Each vacuum zone of a robot's sheet gripper has a filter and an ejector. This part hangs them between two rails of the frame.

- Rails 40 mm wide, centres 420 mm apart, slotted underneath for M8 slot nuts that can stand anywhere along the slot
- Datum: midway between the rails, y across them
- Filter, 70 mm across, upright at y = −70; ejector, 54 x 60 mm, at y = 65
- Each unit has two M5 threads in its foot, 18 mm either side of its centre line along the rails
- Units, with gauge, weigh 0.8 kg together
- Whatever this part weighs is lost to the payload
- Fitters handle its edges when they move or service a zone
- 800 a year

The load is small and the span is fixed, so a flat plate under both rails is enough. It is 460 mm long, to the rails' outer faces, and 110 mm wide, which covers the 70 mm filter and spreads the M8 screws 70 mm apart so that the plate cannot twist.

In 6 mm 6061 the units' weight bends it by 7.7 N x 420³ / (48 x 69 000 x 1980) = 0.09 mm. It weighs about 0.8 kg; the same plate in steel would weigh 2.4 kg, and four of them would cost over 6 kg of payload.

Laser cutting gives the outline; the four 9 mm and four 5.5 mm holes are drilled. The units stand on top and are screwed from below. Corners are rounded to 8 mm, and both edges of the outline are ground to a 0.5 mm chamfer for the fitters' hands before anodising.

The model, in CadQuery:

```python
"""Station plate."""

import cadquery as cq

EDGE_BREAK = 0.5
CLEAR = {3: 3.4, 4: 4.5, 5: 5.5, 6: 6.6, 8: 9, 10: 11, 12: 13.5, 16: 17.5, 20: 22}
FRAME_W = 1300
RAIL_W = 40
OUTER_Y = (FRAME_W - RAIL_W) / 2
INNER_Y = OUTER_Y / 3
PLATE_T = 6
STATION_W = 110
STATION_SCREWS = [(u, s * INNER_Y) for u in (-35, 35) for s in (1, -1)]
FILTER_Y = -70
EJECTOR_Y = 65
UNIT_SCREWS = (-18, 18)

result = (
    cq.Workplane("XY")
    .box(STATION_W, 2 * INNER_Y + RAIL_W, PLATE_T, centered=(True, True, False))
    .edges("|Z")
    .fillet(8)
    .faces("|Z")
    .edges()
    .chamfer(EDGE_BREAK)
    .faces(">Z")
    .workplane(origin=(0, 0, PLATE_T))
    .pushPoints(STATION_SCREWS)
    .hole(CLEAR[8])
    .faces(">Z")
    .workplane(origin=(0, 0, PLATE_T))
    .pushPoints([(u, y) for u in UNIT_SCREWS for y in (FILTER_Y, EJECTOR_Y)])
    .hole(CLEAR[5])
)
```
